- One of two slanting members of a towing yoke, between a side arm and the central head.
- Datum: x from the yoke's middle, y forward from its pivots.
- Arm: 32 mm high, parallel to y, outer face at x 269. Its outer edge ends at y 342. It will be of the same bar as this piece.
- Head: a 6 mm cheek, 32 high at its aft end and rising forward, with its outer face at x 21. Its underside is flush with the strut's. Its lowest 15 mm are backed by a solid block from y 540 to 604, and the load must enter there.
- Pull: 2.5 kN per side along y, 5 kN in a snatch, at the arm's centre line. The hull props each arm outward at the pivot with 0.6 kN, or 1.2.
- Corner gussets, as high as the bar, sit inside the elbow and forward of the strut at the head. They reach 45 mm from each joint, along the strut and along its neighbour.
- Only annealed stainless steel is on hand (205 MPa). Sea water. 24 a year.

Bending rules this piece, so I start at the toe of the head's gusset. There the moment is 2.5 × 212 − 0.6 × 535 = 209 N·m. Flat bar of 316, 32 × 22 and bent across its 22, has 2,581 mm³: 81 MPa, and 162 in a snatch. The weld toe raises that; I estimate 190, to be proved by a pull test. With 20 mm bar the same place would pass 205.

The slope is 47°. The strut then meets the cheek from y 543 to 573, within the solid block's length, but the block backs only the lower 15 of its 32 mm. With the gusset, 61 mm of the joint's length lie on the block. If those lower 15 mm carry a whole snatch, 5 × 237 − 1.2 × 573 = 497 N·m on 15 × 61² / 6 = 9,300 mm³ give 53 MPa. So the block can take the moment without help from the thin cheek above it.

It needs two saw cuts and its weld bevels. The elbow end is mitred at 23.5°, half the turn, so that it matches the arm's full section. The head end is mitred at 43° to lie flat on the cheek. The long side measures 339 mm. The joints are bevelled and welded right through, and the toes ground.

The model, in CadQuery:

```python
"""Yoke strut. Here x runs along it from the middle of its elbow end, and +y is its long side, which faces outward and forward."""

from math import radians, sin, tan
import cadquery as cq

ARM_W = 32
ARM_T = 22
ARM_OUT = 269
ELBOW_ANGLE = 47
HEAD_GAP, CHEEK_T = 30, 6
HEAD_HALF = HEAD_GAP / 2 + CHEEK_T
STRUT_L = (ARM_OUT - HEAD_HALF) / sin(radians(ELBOW_ANGLE))


def mitred_bar(start, end, mitres):
    """Flat bar along x; a mitre leans its end toward +x on the +y side."""
    a, b = (ARM_T / 2 * tan(radians(m)) for m in mitres)
    return (
        cq.Workplane("XY")
        .polyline([(start - a, -ARM_T / 2), (end - b, -ARM_T / 2), (end + b, ARM_T / 2), (start + a, ARM_T / 2)])
        .close()
        .extrude(ARM_W / 2, both=True)
    )


MITRE = ELBOW_ANGLE / 2
STRUT_MITRES = (-MITRE, 90 - ELBOW_ANGLE)
STRUT_MID_L = STRUT_L - ARM_T / 2 * (tan(radians(MITRE)) + tan(radians(STRUT_MITRES[1])))

result = mitred_bar(0, STRUT_MID_L, STRUT_MITRES)
```
